A pool cleaner's lid is held down by an outlet ring that the owner turns 45° by hand; this piece is the ring's catch under the lid. Heights are from the underside of the lid's lip, which surrounds a 94 mm hole. Below the lip there is room 106 mm across and 11 mm deep. A fixed pump duct, 74 mm outside, rises through the middle with two opposite lugs, 16 mm wide, reaching 40.5 mm from the axis; their undersides lie at +0.4 mm, with a 6 mm flat between ramps. The outlet ring's foot, 87 to 90.7 mm across, ends at -0.3 mm and has two opposite keys, 1.4 x 6 mm and 3 mm long, placed 60° anticlockwise from the lugs when locked, seen from above; the ring also turns anticlockwise to unlock. The catch must hold 120 N if someone lifts the cleaner by its lid, and stay on the lid when unlocked.

To stay captive, the catch must be wider than the lid's 94 mm hole, so it can't be one piece with the ring above. It is a flat ring, 104 mm outside and 3 mm thick, bonded to the outlet ring's foot through the lid. Two slots take the foot's keys, so that they, not the adhesive alone, carry the turning torque.

The bore is 74.8 mm, which clears the duct all round, with a bevel below that leads it over the duct's top. Two notches, 17 mm wide and 41 mm deep from the axis, let the lugs through. They stand 45° from the locked position.

Each lug takes 60 N, at most 6 mm inside the bond. Even if only the lug's 6 mm flat width of ring bends, that is 360 N mm over 9 mm³, or 40 MPa, just within ASA's strength. A plain flat shape like this moulds without slides.

The part in CadQuery (millimetres):

```python
"""Lock collar, in its locked position: the underside of the lid's lip lies at z = 232.5, and the duct's lugs lie on the x axis."""

import math
import cadquery as cq

WALL = 3
DRAFT = 0.6
SLOPE = math.tan(math.radians(DRAFT))
LID_HOLE = 94
DUCT_D = 74
LOCK_Z = 232.2
LOCK_TURN = 45
LOCK_LUG = 16
LOCK_R = 40.5
LOCK_GAP = 1.65


def turned(*profile):
    """A body of revolution about z."""
    return cq.Workplane("XZ").polyline(profile).close().revolve(360, (0, 0), (0, 1))


def pad(w, l, root, tip, slope=SLOPE):
    """A drafted rib, pad or pocket along z that is w by l at its tip."""
    grow = slope * abs(tip - root)
    return (
        cq.Workplane("XY", origin=(0, 0, root))
        .rect(w + 2 * grow, l + 2 * grow)
        .workplane(offset=tip - root)
        .rect(w, l)
        .loft(ruled=True)
    )


bore, low = DUCT_D / 2 + 0.4, LOCK_Z - WALL
lug_notches = (
    cq.Workplane("XY")
    .polarArray(LOCK_R - 3, -LOCK_TURN, 360, 2)
    .eachpoint(pad(7, LOCK_LUG + 1, low, LOCK_Z))
)
slots = (
    cq.Workplane("XY")
    .polarArray(LID_HOLE / 2 - LOCK_GAP - 1, 60, 360, 2)
    .eachpoint(pad(1.7, 6.3, LOCK_Z, low))
)
collar = (
    turned((bore + 1, low), (LID_HOLE / 2 + 5, low), (LID_HOLE / 2 + 5, LOCK_Z), (bore, LOCK_Z), (bore, low + 1))
    .cut(lug_notches)
    .cut(slots)
)

result = collar
```
